- Takes the drive from a small brushed motor to the first wheel of a servo.
- The motor's shaft is 1.5 across, with a 1.52 knurl, 2 long, starting at the pinion's lower end.
- First wheel: module 0.3, 33 teeth, shift -0.45, 20 degrees, 6.3 mm away; ratio 3.67 : 1. Its face lies 0.6 to 1.9 above the pinion's lower end, and floats 0.1 either way.
- 6.1 mN·m at stall, 19,400 rpm running free.
- Room along the shaft: 3.5 from the lower end up to the roof.
- Greased, in a closed case; 20,000 a year.

The ratio asks for 9 teeth, and at module 0.3 there is little metal between the roots and a 1.5 mm shaft. A shift of +0.45 brings the root diameter to 2.22 mm and leaves 0.36 mm of wall; without it there would be 0.22.

The load is light: 6.1 / 1.35 = 4.5 N on a tooth. Brass C360 carries that, and turns, drills and hobs quickly.

The bore is drilled to 1.5 mm. Only the crests of the knurl bite into it, so the thin wall isn't burst, and retaining compound makes up for a bore that is drilled wide. A length of 2.4 mm covers the whole knurl and overlaps the wheel by at least 0.4 mm at both faces, whichever way the wheel floats.

CAD program (CadQuery, mm):

```python
"""Motor pinion."""

import math
import cadquery as cq

MESH_1 = (0.3, 9, 33, 0.45, 0.08)
PRESSURE_ANGLE, PINION_BACKLASH, PINION_ADDENDUM, TOOTH_BREAK = 20, 0.01, 0.9, 0.1  # the tips are cut back to 0.9 module, which leaves a land 0.1 wide
MOTOR_SHAFT_D = 1.5
MOTOR_PINION_LENGTH = 2.4


def pinion_of(mesh):
    return mesh[0], mesh[1], mesh[3], PINION_BACKLASH, PINION_ADDENDUM


def tip_d(form):
    module, count, shift, _, addendum = form
    return module * (count + 2 * addendum + 2 * shift)


def polar(radius, angle):
    return radius * math.cos(angle), radius * math.sin(angle)


def teeth(module, count, shift, backlash, addendum):
    """Involute teeth, one on +x. The tips stand a little proud: the turned blank gives their diameter."""
    pressure = math.radians(PRESSURE_ANGLE)
    pitch_r = module * count / 2
    base_r, root_r, tip_r = pitch_r * math.cos(pressure), pitch_r + module * (shift - 1.25), pitch_r + module * (shift + addendum + 0.05)
    thick = module * (math.pi / 2 + 2 * shift * math.tan(pressure)) - backlash

    def half(radius):
        roll = math.acos(min(base_r / radius, 1))
        return thick / (2 * pitch_r) + math.tan(pressure) - pressure - math.tan(roll) + roll

    step = 2 * math.pi / count
    radii = [base_r + (tip_r - base_r) * k / 4 for k in range(5)]
    outline = cq.Workplane("XY").moveTo(*polar(root_r, -half(base_r)))
    for k in range(count):
        mid = k * step
        rising = [polar(r, mid - half(r)) for r in radii]
        falling = [polar(r, mid + half(r)) for r in reversed(radii)]
        outline = (
            outline.lineTo(*rising[0])
            .spline(rising[1:], includeCurrent=True)
            .lineTo(*falling[0])
            .spline(falling[1:], includeCurrent=True)
            .lineTo(*polar(root_r, mid + half(base_r)))
            .threePointArc(polar(root_r, mid + step / 2), polar(root_r, mid + step - half(base_r)))
        )
    return outline.close()


def broken(r0, r1, z0, z1, size=TOOTH_BREAK):
    """A ring's half section, its four edges broken."""
    return [(r0, z0 + size), (r0 + size, z0), (r1 - size, z0), (r1, z0 + size), (r1, z1 - size), (r1 - size, z1), (r0 + size, z1), (r0, z1 - size)]


form = pinion_of(MESH_1)
blank = broken(MOTOR_SHAFT_D / 2, tip_d(form) / 2, 0, MOTOR_PINION_LENGTH)

result = (
    cq.Workplane("XZ")
    .polyline(blank)
    .close()
    .revolve(360, (0, 0, 0), (0, 1, 0))
    .intersect(teeth(*form).extrude(MOTOR_PINION_LENGTH), clean=True)
)
```
